Background: a pool cleaner's pump head turns on a 50 × 65 × 7 mm ball bearing under the crown of its cover. The part wanted here fixes the bearing's outer ring.

Requirements:
- The bearing is pushed up into a collar from below and stands 1.0 mm proud of the collar's face.
- The collar offers four 2.4 mm screw holes, 7.1 mm deep, on a radius of 37.4 mm, at 45° to the main axes. They take 2.9 × 9.5 mm tapping screws.
- The inner ring and a clamp plate of 54 mm diameter turn inside and must not be touched.
- There is 9 mm of room below the collar's face, screw heads included.
- The head presses down with 15 N, and a push at its top adds a tipping moment of 5.4 Nm.
- The outer ring must have no axial play, whatever the moulding tolerances.
- It works under chlorinated water; 30,000 a year.

Play is avoided by making the ring touch only the bearing. It is stepped: 2.0 mm thick under the bearing and 2.7 mm outside it. The 0.7 mm step leaves 0.3 mm to the collar's face, so the screws squeeze the bearing before ring and collar can meet.

The bore of 61 mm covers 2 mm of the outer ring's edge and stays 3.5 mm clear of the turning clamp plate. The outside is 84 mm, which gives the four 3.4 mm holes enough edge.

Tipping puts 5,400 / 63 = 86 N on one side, about 100 N with the steady load. If a single screw took it all, the collar would be sheared with 100 / (π × 2.6 × 4.2) = 2.9 MPa: the screw reaches 6.5 mm into the collar, but its point takes 2.3 mm of that and leaves 4.2 mm of full thread.

Acetal barely swells in water, so the clamping stays even; its life in chlorine must be tested. The lower face is flat, and a simple two-plate injection mould parts there.

The part in CadQuery (millimetres):

```python
"""Swivel ring, placed as in the cleaner: z points up, and the collar's face lies at z = 129.5."""

from math import cos, radians, sin
import cadquery as cq

CLEAR_D = 3.4
COLLAR_D = 82
COLLAR_FOOT_Z = 129.5
COLLAR_SCREW_R = 37.4
HEAD_SCREW_ANGLES = (45, 135, 225, 315)
BEARING_D = 65
JOURNAL_Z = 128.5
OUTER_LAND_D = 61
BEARING_PLAY = 0.25
CLAMP_GAP = 0.3
SWIVEL_RING_Z = JOURNAL_Z - 2


def turned(points):
    """A revolve of an (r, z) outline."""
    return cq.Workplane("XZ").polyline(points).close().revolve(360, (0, 0, 0), (0, 1, 0))


def polar(r, angle):
    return r * cos(radians(angle)), r * sin(radians(angle))


def collar_screws():
    return [polar(COLLAR_SCREW_R, angle) for angle in HEAD_SCREW_ANGLES]


r, out, land, top = BEARING_D / 2 + BEARING_PLAY, COLLAR_D / 2 + 1, OUTER_LAND_D / 2, COLLAR_FOOT_Z - CLAMP_GAP
ring = (
    turned([(land, SWIVEL_RING_Z), (out, SWIVEL_RING_Z), (out - 0.05, top), (r + 0.4, top), (r, JOURNAL_Z), (land + 0.05, JOURNAL_Z)])
    .copyWorkplane(cq.Workplane("XY", origin=(0, 0, top)))
    .pushPoints(collar_screws())
    .hole(CLEAR_D)
)

result = ring
```
